Background: the elbow pin of a lifting arm ends below the arm in a lock nut, in plain view of the people working there. Cover it.

- The arm's lower plate is 160 mm wide at the elbow, centred on the pin.
- Sleeve, nut and pin end stand out 17 mm below the plate, and are 65 mm across at most.
- The plate has four M6 threads on a 120 mm circle, at 45° to the arm.
- Dust must stay out. The cover comes off whenever the bearings are adjusted.
- It carries no load, but may be knocked by lifted goods.
- 120 a year, for indoor workshops.

A round cup with a flange suits the round nut and its ring of threads. At 120 a year a drawn cup would need its own press tool, so this one is turned from free-cutting steel bar, drilled and zinc plated.

The cup is 105 mm outside with a 5 mm wall. The nut's surroundings, 65 mm across, sit in a 95 mm bore with 15 mm to spare all round. Inside it is 40 mm deep, more than the 17 mm it has to clear, and its end is 12 mm thick.

The flange is 135 mm across and 6 mm thick, within the plate's 160. Its four 6.6 mm holes lie where the head of an M6 cap screw, 10 mm across, keeps 2.5 mm from both the cup's wall and the rim.

The model, in CadQuery:

```python
"""Elbow cap, drawn upside down: the flange meets the arm's plate at z = 0, and the cup, which hangs below it in use, points up."""

from math import cos, radians, sin
import cadquery as cq

CLEAR = {3: 3.4, 4: 4.5, 5: 5.5, 6: 6.6, 8: 9, 12: 13, 16: 17.5, 20: 22}  # ISO 273 clearance holes


def polar(radius, angle):
    return radius * cos(radians(angle)), radius * sin(radians(angle))


def circle_of(diameter, count, first=0):
    return [polar(diameter / 2, first + k * 360 / count) for k in range(count)]


ELBOW_CAP_D, ELBOW_CAP_H, ELBOW_FLANGE_D, ELBOW_FLANGE_T = 105, 52, 135, 6
ELBOW_CAP_SCREWS = circle_of(120, 4, 45)

wall, radius = 5, ELBOW_CAP_D / 2

# flange
part = cq.Workplane("XY").circle(ELBOW_FLANGE_D / 2).extrude(ELBOW_FLANGE_T)
part = part.faces(">Z").edges().chamfer(0.5)

# cup
part = part.faces(">Z").workplane().circle(radius).extrude(ELBOW_CAP_H - ELBOW_FLANGE_T)
part = part.faces(">Z").edges().chamfer(2)

# bore, chamfered at its mouth
part = part.faces("<Z").workplane().circle(radius - wall).cutBlind(-(ELBOW_CAP_H - 12))
part = part.faces("<Z").edges(cq.selectors.RadiusNthSelector(0)).chamfer(0.5)

# screw holes
part = part.faces("<Z").workplane().pushPoints(ELBOW_CAP_SCREWS).hole(CLEAR[6])

result = part
```
